A ring magnet, 24 mm outside, 14 inside and 2 thick, is bedded in epoxy round a piston's 13.8 mm hub. We need something that keeps it there if the glue lets go, and that gives a rubber stop a flat seat.

The hub stands 0.15 mm above the magnet. A rod with a 7.96 mm spigot enters the hub, and the rod's shoulder, 9.4 mm across, faces it. The spigot already carries an O-ring, which stands out to about 8.4 mm. One M4 screw pulls the two together with about 2 kN. The cylinder round it all is 25 mm. Switches outside must sense the magnet. The yearly need is 1,500.

Clamped between the rod's shoulder and the hub, a flat washer needs no fastening of its own. At 24 mm it covers the whole magnet and stays 0.5 mm off the cylinder wall all round. The 8.2 mm hole slips over the spigot, and squeezes the greased O-ring by some 0.1 mm a side as it passes.

The shoulder bears on a narrow ring of about 16 mm², so 2 kN presses with some 120 MPa. Aluminium 6061-T6 carries that without yielding, and unlike steel it doesn't disturb the magnet's field. The thickness is 0.91 mm.

I have it cut from sheet by laser, with no tool to pay for, and tumbled so that no burr cuts the O-ring or holds the clamped faces apart.

The model, in CadQuery:

```python
"""Magnet washer."""

import cadquery as cq

MAGNET_D = 24
WASHER_HOLE_D, WASHER_T = 8.2, 0.91  # clamped between the piston's hub and the rod's shoulder

washer = (
    cq.Workplane("XY")
    .circle(MAGNET_D / 2)
    .circle(WASHER_HOLE_D / 2)
    .extrude(WASHER_T)
)

result = washer
```
